Some cars have their steering link high above the servo. We need a single arm that reaches it.

Take the shaft's end as datum. The shaft has a 25-tooth spline, 5.9 mm over 5.4, exposed for 4.5 mm below the datum. The link seats 19 mm out from the axis and 6.5 mm above the datum, on a 2.6 mm screw. The retaining screw is 2.6 × 6.5, head 4.94 × 2.16; at least 5 mm of it must sit in the shaft, and the head should not stand in the link's way.

Stall torque is 0.59 N m, so the link pulls up to 31 N. Fitted by hand, no play allowed, outdoor use with knocks. Make it for 200,000 sets a year, one per set.

Shaft and link lie at different heights, so I put the spline hub on one side of a 2.5 mm web and the link's eye on the other. The eye stands 3 mm above the web, which brings its face to 6.5 mm over the shaft's end.

The web widens from 10 mm at the hub to 11.2 at the eye. At the hub's edge, 31 N with a 14 mm lever bends it to about 10 MPa. At the eye's face the pull also acts 4.25 mm above the web's middle, and this twists the web with about 7 MPa of shear. Together they come to 16 MPa at most, well within tough, unfilled PA6.

A solid eye 5.5 thick would sink as it cools. It is cored round a central boss for the screw, with an outer wall of about 1.4 mm.

The spline socket is 4 deep and narrows to 0.04 tight at its floor. A recess 2.2 deep takes the whole screw head, and the 1.3 mm floor leaves 5.2 mm of thread in the shaft. It is injection moulded, parted at the web's face, so hub and eye draw in opposite directions without slides.

CAD program (CadQuery, mm):

```python
"""Offset arm. The spline hub stands on one side of the web and the link eye on the other.

Drawn upside down: z = 0 is the web's face on the eye's side, z grows toward the servo, and the shaft's end lies at z = 3.5.
"""

from math import cos, radians, sin, tan
import cadquery as cq

DRAFT = 0.5
LEAD_IN = 0.3
SPLINE_D = 5.9
SPLINE_ROOT_D = 5.4
SPLINE_TEETH = 25
HORN_SCREW_D = 2.6
HORN_SCREW_L = 6.5
HORN_T = 2.5
HORN_HOLE_D = 2.7
SOCKET_DEPTH, MOUTH_PLAY, FLOOR_PLAY = 4.0, 0.0, -0.04  # the socket tapers, for a snug push on the spline
SOCKET_FLOOR = HORN_SCREW_L - 2 * HORN_SCREW_D  # the screw's head is sunk, so that it engages two diameters
ARM_L, ARM_HUB_D, ARM_HUB_H, ARM_EYE_D, ARM_EYE_H, ARM_EDGE_R = 19.0, 10.0, 7.5, 11.2, 5.5, 0.4
ARM_RECESS = ARM_HUB_H - SOCKET_DEPTH - SOCKET_FLOOR


def cone(bottom_r, top_r, height, base=(0, 0, 0)):
    return cq.Workplane(obj=cq.Solid.makeCone(bottom_r, top_r, height, cq.Vector(*base)))


def drafted_pin(d, length):
    """The room of a core pin: d at its tip, widest at z = 0, with a lead-in there."""
    mouth = d / 2 + length * tan(radians(DRAFT))
    return (
        cq.Workplane("XZ")
        .polyline([(0, 0), (mouth + LEAD_IN / 2, 0), (mouth, LEAD_IN), (d / 2, length), (0, length)])
        .close()
        .revolve(360, (0, 0, 0), (0, 1, 0))
    )


def spline_outline(z, play=0.0):
    """The 25-tooth servo spline, with round crests and roots."""
    step, mid_r = 360 / SPLINE_TEETH, (SPLINE_D + SPLINE_ROOT_D) / 4 + play / 2

    def polar(r, angle):
        return r * cos(radians(angle)), r * sin(radians(angle))

    outline = cq.Workplane("XY", origin=(0, 0, z)).moveTo(*polar(mid_r, -step / 4))
    for k in range(SPLINE_TEETH):
        for d, angle in ((SPLINE_D, k * step), (SPLINE_ROOT_D, (k + 0.5) * step)):
            outline = outline.threePointArc(polar((d + play) / 2, angle), polar(mid_r, angle + step / 4))
    return outline.close().val()


def spline_socket():
    """A horn's socket, with a lead-in at z = 0."""
    outlines = [spline_outline(0, MOUTH_PLAY), spline_outline(SOCKET_DEPTH, FLOOR_PLAY)]
    return cq.Workplane(obj=cq.Solid.makeLoft(outlines, True)).union(
        cone(SPLINE_D / 2 + LEAD_IN / 2, SPLINE_ROOT_D / 2 - LEAD_IN / 2, 2 * LEAD_IN)
    )


eye_base = (ARM_L, 0, HORN_T - ARM_EYE_H)

arm = (
    cq.Workplane("XY")
    .moveTo(0, ARM_HUB_D / 2)
    .threePointArc((-ARM_HUB_D / 2, 0), (0, -ARM_HUB_D / 2))
    .lineTo(ARM_L, -ARM_EYE_D / 2)
    .threePointArc((ARM_L + ARM_EYE_D / 2, 0), (ARM_L, ARM_EYE_D / 2))
    .close()
    .extrude(HORN_T)
    .union(cone(ARM_HUB_D / 2 - 0.05, ARM_HUB_D / 2 - 0.15, ARM_HUB_H - HORN_T, (0, 0, HORN_T)))
    .edges(">Z")
    .fillet(ARM_EDGE_R)
    .union(cone(ARM_EYE_D / 2 - 0.15, ARM_EYE_D / 2 - 0.05, ARM_EYE_H - HORN_T, eye_base))
    .edges("<Z")
    .fillet(ARM_EDGE_R)
)

# cored round the link's boss
core = cone(ARM_EYE_D / 2 - 1.5, ARM_EYE_D / 2 - 1.6, ARM_EYE_H - HORN_T, eye_base).cut(
    cone(HORN_HOLE_D - 0.1, HORN_HOLE_D, ARM_EYE_H - HORN_T, eye_base)
)

result = (
    arm.cut(core)
    .cut(drafted_pin(HORN_HOLE_D - 0.1, ARM_EYE_H).translate(eye_base))
    .cut(spline_socket().rotate((0, 0, 0), (1, 0, 0), 180).translate((0, 0, ARM_HUB_H)))
    .cut(cq.Workplane("XY").circle(HORN_HOLE_D / 2).extrude(ARM_HUB_H))
    .cut(drafted_pin(SPLINE_D, ARM_RECESS))
)
```
